- Where: a letter organizer that stands on a desktop, 228 mm deep. This upright parts the drawer bay from the outer slot on the left.
- Datum: foot of its front edge, in its middle plane.
- Toward the centre: three shelves, 12 mm thick, with middles at heights 106, 189 and 272. Outward: one shelf at height 6. All end 3 mm from the middle plane, but 6 mm over their front 15 mm.
- Above: a long shelf with its lower face at 349 and a housing there 12.2 wide and 3 deep. The housing ends round, 6 mm behind the front edge.
- Behind: a 6 mm back, glued on.
- Below: the desktop, 19 thick, with a 4 mm screw hole in the upright's middle plane, 165 behind its front edge. The head is sunk 4 from below, so a 3.5 x 38 screw reaches 23 into the foot.
- It must be held down to the desktop without anything showing.
- Load: about 25 N a shelf. All shelves are solid wood with grain across the desk; moisture shifts 4%.
- 60 a year.

The shelves shrink and swell in depth, about 3.4 mm over 228. Solid oak with upright grain does the same, so the glued joints are not sheared. The board is 12 thick, 228 deep and 352 high, which puts its top 3 mm into the long shelf.

Four housings, 12.2 wide and 3 deep, take the shelf ends. The upper three carry their 25 N on wood; the lowest is open at the foot, and its shelf lies on the desktop. They are routed from the rear and stop 6 mm short of the front edge, so the front shows a plain butt joint. The cutter leaves a round end, which the shelves' 15 mm notches clear. For the same reason the upright's own top has a notch 3 high and 15 deep in front.

One screw comes up through the desktop into a 2.5 mm pilot, 25 deep, in the foot.

The model, in CadQuery:

```python
"""Left tall upright."""

import cadquery as cq

FIT = 0.2  # room in the housings, across their width
SMALL_PILOT = 2.5
LONG_PILOT_L = 25
SLOT_Y = 230
ORG_Y = 65
ORG_D = 228
ORG_T = 12
DADO, DADO_STOP, NOTCH = 3, 6, 15
FLOOR_Z = ORG_T / 2
BAY_ZS = (106, 189, 272)
SHELF_Z = 355
SEAT = ORG_T / 2 - DADO  # from a board's middle to the floor of its housing


def housings(x, zs, depth):
    """Stopped housings at these heights, cut from the face at x."""
    return (
        cq.Workplane("YZ", origin=(x, 0, 0))
        .pushPoints([(ORG_D, z) for z in zs])
        .slot2D(2 * (ORG_D - DADO_STOP), ORG_T + FIT)
        .extrude(depth)
    )


high = SHELF_Z - SEAT

board = cq.Workplane("XY").box(ORG_T, ORG_D, high, centered=(True, False, False))

notch = (
    cq.Workplane("XY", origin=(0, 0, high))
    .box(2 * ORG_T, 2 * NOTCH, 2 * DADO)
    .edges("|X")
    .fillet(2.5)
)

pilot = (
    cq.Workplane("XY", origin=(0, SLOT_Y - ORG_Y, 0))
    .circle(SMALL_PILOT / 2)
    .extrude(LONG_PILOT_L)
)

result = (
    board.cut(notch)
    .cut(housings(ORG_T / 2, BAY_ZS, -DADO))
    .cut(housings(-ORG_T / 2, [FLOOR_Z], DADO))
    .cut(pilot)
)
```
